Two ends of an open toothed belt meet under a moving table and must be gripped there. This is the lower half of the grip. Datum: where the ends meet, on the belt's surface between its teeth; x along the belt, z up, mm.

- Belt AT5: 25 wide, pitch 5, teeth 1.2 high and 2.5 wide at the tip; pull up to 1,260 N; at least seven teeth held at each end
- Upper plates and table: M3 screws from above at x ±10 and ±30, y ±14.25
- 3 mm pins at x ±20, y ±14.25, pressed in here; they also guide the belt's edges
- Guide blocks at y ±19 move with it
- At one end of travel a Ø44 wheel comes near, its axis at x 56, z −19.4
- 500 a year

Eight teeth at each end, one more than asked, bring the load to 158 N a tooth and the plate to 80 mm. It is one piece for both ends, so the belt's pull passes straight through it and the pitch carries on across the joint.

The width is 37.5 mm: 4.5 mm from the middle of each row of holes to the edge, and 0.25 mm left to the guide blocks. The thickness of 8 mm gives the M3 threads and the pressed pins their length.

A square lower corner would run into the wheel, so the ends are chamfered 5 mm underneath, which clears it by 0.9 mm. Both ends are alike and the plate cannot go in backwards.

It is milled from 6061-T6 flat bar. The grooves run right across and are cut with a plain 60° cutter, 2.5 mm wide at the floor, so no form cutter is needed.

The model, in CadQuery:

```python
"""Toothed clamp plate. Origin: where the belt's ends meet, on the lands."""

import math
import cadquery as cq

M3 = 3
BORE_CHAMFER = 0.3  # lead-ins of the dowels' holes
BELT_PITCH = 5
BELT_W = 25
TOOTH_H = 1.2
TOOTH_TIP = 2.5
CLAMP_TEETH = 8  # at each end; belt makers ask for 7
CLAMP_L = CLAMP_TEETH * BELT_PITCH
CLAMP_T = 8
CLAMP_RAMP = 5  # the toothed plate's ends clear the idler
GROOVE_FLANK = 30  # a 60 degree cutter takes the place of the AT5 form cutter
BUTT_X = -19.5  # the belt's ends meet here, from the carriage's middle
CLAMP_X = (BUTT_X - CLAMP_L / 2, BUTT_X + CLAMP_L / 2)
CLAMP_DOWEL_D = 3
CLAMP_DOWEL_SEAT = 2.98
BELT_PLAY = 0.25  # the dowels guide the belt's edges, and locate the closed clamp in the carriage
CLAMP_HOLE_X, CLAMP_HOLE_Y = 10, (BELT_W + CLAMP_DOWEL_D) / 2 + BELT_PLAY  # a row of M3 screws and dowels on each side of the belt
CLAMP_MARGIN = 1.5 * M3  # from each row to the plates' edge
CLAMP_W = 2 * (CLAMP_HOLE_Y + CLAMP_MARGIN)  # it lies between the guide blocks
CLAMP_DOWELS = [(x, side * CLAMP_HOLE_Y) for x in CLAMP_X for side in (-1, 1)]
CLOSING_SCREWS = [(x + side * CLAMP_HOLE_X, side * CLAMP_HOLE_Y) for x in CLAMP_X for side in (-1, 1)]  # shut the clamp before the carriage is on
CLAMP_SCREWS = [(x, -y) for x, y in CLOSING_SCREWS]  # come down through the carriage

floor, mouth = TOOTH_TIP / 2, TOOTH_TIP / 2 + TOOTH_H * math.tan(math.radians(GROOVE_FLANK))
groove_profiles = (
    cq.Sketch()
    .rarray(BELT_PITCH, 1, 2 * CLAMP_TEETH, 1)
    .polygon([(-mouth, 0), (-floor, -TOOTH_H), (floor, -TOOTH_H), (mouth, 0), (-mouth, 0)])
    .reset()
)
grooves = cq.Workplane("XZ").placeSketch(groove_profiles).extrude(CLAMP_W / 2, both=True)

plate = (
    cq.Workplane("XY")
    .rect(2 * CLAMP_L, CLAMP_W)
    .extrude(-CLAMP_T)
    .faces("<Z")
    .edges("|Y")
    .chamfer(CLAMP_RAMP)
    .cut(grooves)
)
underside = cq.Plane(origin=(0, 0, -CLAMP_T), xDir=(1, 0, 0), normal=(0, 0, -1))
plate = (
    plate.copyWorkplane(cq.Workplane(underside))
    .pushPoints([(x - BUTT_X, -y) for x, y in CLOSING_SCREWS + CLAMP_SCREWS])
    .hole(M3)
    .pushPoints([(x - BUTT_X, -y) for x, y in CLAMP_DOWELS])
    .cskHole(CLAMP_DOWEL_SEAT, CLAMP_DOWEL_SEAT + 2 * BORE_CHAMFER, 90)
)

result = plate
```
